The tilt drive of a camera head has a strain wave reducer in a block at the end of the yoke. Its motor needs a housing on the block's outer face, z = 0, outward positive.

The block is 52 mm wide, with a 40 mm bore and M3 threads at (±20.5, ±20.5). Inside the bore the reducer's input hub ends at z = −6.2. The frameless motor's stator is 40 mm in diameter; its iron lies at z = 7 to 15 and its windings, 37 mm in diameter, at z = 3.4 to 18.6. The rotor's inner bearing, a 685 (5 × 11 × 5), sits at z = −3.5 to 1.5 and locates the rotor. A cap with the other bearing closes the housing at z = 22, and its screws run through to the block. The motor's lead leaves sideways through a 6.5 mm sealing sleeve.

Motor torque is about 0.15 N m at up to 2,000 rpm. Rain; twelve a year.

The motor's air gap and the reducer's input both depend on one axis, so stator seat and bearing seat are bored in the same set-up. The 9 mm hole behind the bearing is bored with them. The spigot follows in the second, with that hole clocked true within 0.01 mm, because the spigot sets the bearing in line with the reducer. Milled 6061 also carries the windings' heat to the block.

The spigot is 39.98 mm in diameter and 5.5 mm long, which centres the housing and ends 0.7 mm short of the reducer's hub. It makes room for the bearing inside the block, so the motor stands out less. The 10.99 mm seat grips the ring, and a 2 mm lip with a 9 mm hole stops it.

The stator is bonded in a 40.05 mm bore that ends at z = 7, where a step to 38 mm supports the iron and clears the windings. The outside is a 52 mm square, as wide as the block, with 3 mm chamfers. Four 3.4 mm holes pass the long screws. The lead's hole is at z = 17.5, level with the outer end of the windings.

Left dry, the plain faces at z = 0 and z = 22 would let rain creep between them to the reducer and the windings. Each therefore gets an unbroken 1 mm bead of neutral-cure silicone sealant, laid between the bore and the screw holes when the motor is put together. The same four screws close both joints, so they are tightened before either bead skins over. Whoever opens the motor cleans both faces and lays new beads.

CAD program (build123d, mm):

```python
"""Tilt motor housing. Its faces at z = 0 and z = 22 are sealed with neutral-cure silicone, inside the screw holes."""

import math
from build123d import *

TILT_BLOCK = 52
TILT_CORNER_SCREW = 20.5
SEALED_WAY = 6.5
SPLINE = 40
TILT_STATOR = (40, 8, 15.2, 25.5, 0.4, 17, 1.5, 12, 14)
TILT_MOTOR = 22
TILT_STACK = 7
TILT_SPIGOT = 5.5
TILT_LEAD = 18.5
CLEAR = {2: 2.4, 2.5: 2.9, 3: 3.4, 4: 4.5, 5: 5.5, 8: 9}
BEARINGS = {"685": (5, 11, 5), "6001": (12, 28, 8), "6803": (17, 26, 5), "6900": (10, 22, 6), "7005": (25, 47, 12)}
SEAT_GRIP = 0.01
LEAD_IN = 0.4
X, Y, Z = Vector(1, 0, 0), Vector(0, 1, 0), Vector(0, 0, 1)
DOWN = (Align.CENTER, Align.CENTER, Align.MAX)
BOTH = (-1, 1)


def spot(x, y, z, axis=Z, across=None):
    """A place whose z points along axis and whose x points across."""
    return Plane((x, y, z), across or (Y if abs(axis.X) > 0.5 else X), axis).location


def corners(width, height):
    return [(x * width / 2, y * height / 2) for x in BOTH for y in BOTH]


def on(points, z, axis=Z):
    return [spot(x, y, z, axis) for x, y in points]


def drill(places, d, depth, point=False):
    """Holes that go in against each place's z."""
    with Locations(*places):
        Cylinder(d / 2, depth, align=DOWN, mode=Mode.SUBTRACT)
        if point:
            with Locations((0, 0, -depth)):
                Cone(0, d / 2, d / 2 / math.tan(math.radians(59)), align=DOWN, mode=Mode.SUBTRACT)


def seat(place, d, depth):
    """A bore with a lead-in."""
    drill([place], d, depth)
    with Locations(place):
        Cone(d / 2, d / 2 + LEAD_IN, LEAD_IN, align=DOWN, mode=Mode.SUBTRACT)


def tilt_outline(top=TILT_BLOCK / 2):
    with BuildSketch() as outline:
        with Locations((0, (top - TILT_BLOCK / 2) / 2)):
            Rectangle(TILT_BLOCK, top + TILT_BLOCK / 2)
        chamfer(outline.vertices(), 3)
    return outline.sketch


TILT_SCREWS = corners(2 * TILT_CORNER_SCREW, 2 * TILT_CORNER_SCREW)

d = BEARINGS["685"][1]
with BuildPart() as housing:
    extrude(tilt_outline(), TILT_MOTOR)
    Cylinder(SPLINE / 2 - 0.01, TILT_SPIGOT, align=DOWN)
    top = spot(0, 0, TILT_MOTOR)
    seat(top, TILT_STATOR[0] + 0.05, TILT_MOTOR - TILT_STACK)
    drill([top], TILT_STATOR[0] - 2, TILT_MOTOR - 2.5)
    seat(spot(0, 0, 2.5), d - SEAT_GRIP, TILT_SPIGOT + 0.5)
    drill([top], d - 2, TILT_MOTOR + TILT_SPIGOT)
    drill(on(TILT_SCREWS, TILT_MOTOR), CLEAR[3], TILT_MOTOR)
    drill([spot(TILT_BLOCK / 2, 0, TILT_LEAD - 1, X)], SEALED_WAY, 8)

result = housing.part
```
